A touch display sits in a window in a plastic lid and can't fall out upward. This part holds it up from below, against fingers pressing on the glass; allow 50 N, anywhere.

The display's back is flat, 165 mm wide and 100 deep, and has two M3 threads on its cross centreline, 40 mm to either side of the middle. On the same line the lid has two bosses for 2.9 mm tapping screws, 90 mm either side. Their ends are level with the display's back. Below that level 9 mm are free, screw heads included. The lid opens and shuts daily, so nothing may work loose or rattle. Indoors, 2,000 a year.

All four screw points lie in one plane and on one line, so a flat strip across the display is enough, with nothing to bend. I cut it by laser from 1.5 mm DC01 and zinc plate it.

It measures 194 × 24 mm, with 4 mm corners, and has four 3.4 mm holes. The outer two go to the lid's bosses and the inner two to the display. Once screwed down, the display cannot shift in its window or rattle.

The display is stiff, so a press reaches the strip at the display's edge, 82.5 mm from the middle and only 7.5 from the boss screw. Pressed at its front edge, the display tips about the line of the boss screws and levers against the window's rim, 50 mm behind that line, so the strip takes up to 50 × 100/50 = 100 N. With all of that at one end, it is 750 N mm on a modulus of 9 mm³, about 83 MPa. Strip and screw heads together take about 4 of the 9 mm below.

The part in CadQuery (millimetres):

```python
"""Display bar."""

import cadquery as cq

THIN_STEEL = 1.5
CLEAR = {3: 3.4, 4: 4.5, 5: 5.5}  # clearance holes
DISPLAY_SCREW_X = (40, 90)


def both(*spots):
    """Each spot and its mirror image at -x."""
    return [(side * x, y) for side in (1, -1) for x, y in spots]


result = (
    cq.Workplane("XY")
    .box(2 * DISPLAY_SCREW_X[1] + 14, 24, THIN_STEEL, centered=(True, True, False))
    .edges("|Z")
    .fillet(4)
    .faces(">Z")
    .workplane(origin=(0, 0, THIN_STEEL))
    .pushPoints(both(*((x, 0) for x in DISPLAY_SCREW_X)))
    .hole(CLEAR[3])
)
```
